- Outer plate of a toy crank generator. It bears the crank and closes the gear train.
- Datum: crank axis and this part's inner face; z outward, y up.
- Crank spindle, put in from inside: 8.2 mm journal from z 3.8 to 14.2, tapering 0.6 degrees a side, behind it an 11 mm flange. The crank arm seats at z 14.2. A gear 26.2 mm across turns with the spindle, from z −4 to −1.8.
- Hand force: 6.9 N sideways at z 27.
- Five pillars, 5.4 mm across, end at z −4, at (±19, 13), (±19, −48) and (0, −33). Screws: 2.3 by 8 mm, 4.4 mm heads.
- Two fixed 2 mm gear spindles end at z 2, at (−7.83, −13.55), and z 0, at (7.83, −13.55). Their gears end at z −1.7 and −5.4.
- A gear cover with 2.17 mm sockets plugs on at (0, 15.7), (±15.7, 0) and (0, −16.8).
- Oiled; 50,000 a year.

The crank pulls well outside the plate, so the bearing comes first. With 6.9 N at z 27 and a bearing from about z 4 to 14, the outer edge carries 6.9 × 23 / 10, about 16 N. A plain bore in moulded ABS will do if it is long and stiff. The boss is 13.8 mm across, with walls of 2.7 mm, and stops at z 14, 0.2 mm short of the arm. The bore follows the journal's taper with 0.25 mm of clearance, and an inner step stops the flange.

Sockets that stand 6 mm tall take the pillars' last 2 mm, so the pillars locate the plate before the screws go in. Each head bears on 1.5 mm of plastic, sunk below the surface.

Two short tubes take the spindles and end 0.2 mm clear of their gears. The deeper hole would break through the 2 mm plate, so a small cap on the outside closes it. Four 2.2 mm pegs, 3 mm long, take the gear cover with a light press.

The part in FreeCAD (millimetres):

```python
"""Crank plate. z runs outward from the other plate's outer face, so the brief's z 0, this part's inner face, is at z 18 here."""

import math
import FreeCAD as App
import Part
from FreeCAD import Vector

WALL = 1.5
DRAFT = 1
FINE_DRAFT = 0.6
LEAD_IN, ROOT_R = 0.3, 0.4
CLEAR_D = 2.6
COUNTERBORE_D = 5
BOSS_D = 5.4
PLATE_W, PLATE_L, PLATE_T, PLATE_R = 48, 71, 2, 5
PLATE_TOP = 18
CASING = 20  # over both plates
INNER_Z = CASING - PLATE_T
TERMINAL_Y = -33
CORNER_X, TOP_Y, BOTTOM_Y = PLATE_W / 2 - PLATE_R, PLATE_TOP - PLATE_R, PLATE_TOP - PLATE_L + PLATE_R
PILLARS = [(x, y) for x in (-CORNER_X, CORNER_X) for y in (TOP_Y, BOTTOM_Y)] + [(0, TERMINAL_Y)]
PILLAR_Z, SOCKET_D, SOCKET_Z = 14, 8.8, 12
MODULE = 0.7
WHEEL_TEETH = 36
PINION_TEETH = 9
CENTRES = MODULE * (WHEEL_TEETH + PINION_TEETH) / 2 - 0.1  # the load parts the gears again by their play on the spindles
GEAR_2_WAY, GEAR_3_WAY = 240, 300
GEAR_2 = (CENTRES * math.cos(math.radians(GEAR_2_WAY)), CENTRES * math.sin(math.radians(GEAR_2_WAY)))
GEAR_3 = (CENTRES * math.cos(math.radians(GEAR_3_WAY)), CENTRES * math.sin(math.radians(GEAR_3_WAY)))
GEAR_T, GEAR_L, END_PLAY = 2.2, 6.8, 0.2
GEAR_1_Z, GEAR_2_Z, GEAR_3_Z = 14, 9.5, 5.8
PIN_L = 16
PIN_HOLE = 2.15
PIN_2_Z = 4
PIN_3_Z = 2
COVER_POSTS = [(0, 15.7), (-15.7, 0), (15.7, 0), (0, -16.8)]  # one stands further out, so it fits one way only
COVER_PEG_D = 2.2
COVER_PEG_L = 3
BEARING_D, BEARING_Z, COLLAR_D, COLLAR_Z = 13.8, 32, 16.2, 22.4
JOURNAL_D, FLANGE_D, FLANGE_Z, RUN = 8.2, 11, 21.8, 0.25


def peg(d, z0, z1, at=((0, 0),), draft=FINE_DRAFT):
    """Round bosses or holes, d across at z0, that narrow toward z1."""
    high = abs(z1 - z0)
    way = Vector(0, 0, 1 if z1 > z0 else -1)
    if draft:
        end_r = d / 2 - high * math.tan(math.radians(draft))
        return [Part.makeCone(d / 2, end_r, high, Vector(x, y, z0), way) for x, y in at]
    return [Part.makeCylinder(d / 2, high, Vector(x, y, z0), way) for x, y in at]


def lead_in(d, z, way, at=((0, 0),)):
    """The chamfer at the mouth of a hole that runs from z up (way 1) or down (-1)."""
    return peg(d + 2 * LEAD_IN, z, z + way * LEAD_IN, at, 45)


def blend_roots(part, z):
    """Rounds the feet of all that stands on the large flat face at height z."""
    flats = [f for f in part.Faces if f.BoundBox.ZLength < 0.01 and abs(f.CenterOfMass.z - z) < 0.01]
    face = max(flats, key=lambda f: f.Area)
    # the feet are full circles, the plate's outline has none
    return part.makeFillet(ROOT_R, [e for e in face.Edges if len(e.Vertexes) == 1])


def casing_plate(z):
    box = Part.makeBox(PLATE_W, PLATE_L, PLATE_T, Vector(-PLATE_W / 2, PLATE_TOP - PLATE_L, z))
    return box.makeFillet(PLATE_R, [e for e in box.Edges if e.BoundBox.ZLength > PLATE_T / 2])


plate = casing_plate(INNER_Z)
plate = plate.fuse(peg(COLLAR_D, CASING, COLLAR_Z, draft=DRAFT))
plate = plate.fuse(peg(BEARING_D, COLLAR_Z, BEARING_Z, draft=DRAFT)).removeSplitter()
plate = plate.makeFillet(0.6, [e for e in plate.Edges if e.CenterOfMass.z > BEARING_Z - 0.01])
plate = blend_roots(plate, CASING)

bosses = peg(15, INNER_Z, GEAR_1_Z + GEAR_T + 0.5)
holes = peg(FLANGE_D + RUN, GEAR_1_Z + GEAR_T + 0.5, FLANGE_Z + END_PLAY / 2)
holes += peg(JOURNAL_D + RUN, FLANGE_Z, BEARING_Z)
bosses += peg(SOCKET_D, INNER_Z, SOCKET_Z, PILLARS)
holes += peg(BOSS_D + 0.05, SOCKET_Z, PILLAR_Z, PILLARS, DRAFT)
holes += lead_in(BOSS_D + 0.05, SOCKET_Z, 1, PILLARS)
holes += peg(COUNTERBORE_D + 0.2, CASING, PILLAR_Z + WALL, PILLARS, DRAFT)
holes += peg(CLEAR_D, PILLAR_Z, CASING, PILLARS, 0)
bosses += peg(COVER_PEG_D, INNER_Z, INNER_Z - COVER_PEG_L, COVER_POSTS)
bosses += peg(4.8, CASING, CASING + 1.3, [GEAR_2])  # closes the deeper spindle hole
for at, d, gear, pin in ((GEAR_2, 5, GEAR_2_Z, PIN_2_Z), (GEAR_3, 4.2, GEAR_3_Z, PIN_3_Z)):
    mouth = gear + GEAR_L + END_PLAY
    bosses += peg(d, INNER_Z, mouth, [at])
    holes += peg(PIN_HOLE, mouth, pin + PIN_L + END_PLAY, [at])
    holes += lead_in(PIN_HOLE, mouth, 1, [at])

plate = plate.fuse(bosses).removeSplitter()
for hole in holes:
    plate = plate.cut(hole)
plate = blend_roots(plate.removeSplitter(), INNER_Z)

result = plate
Part.show(result)
```
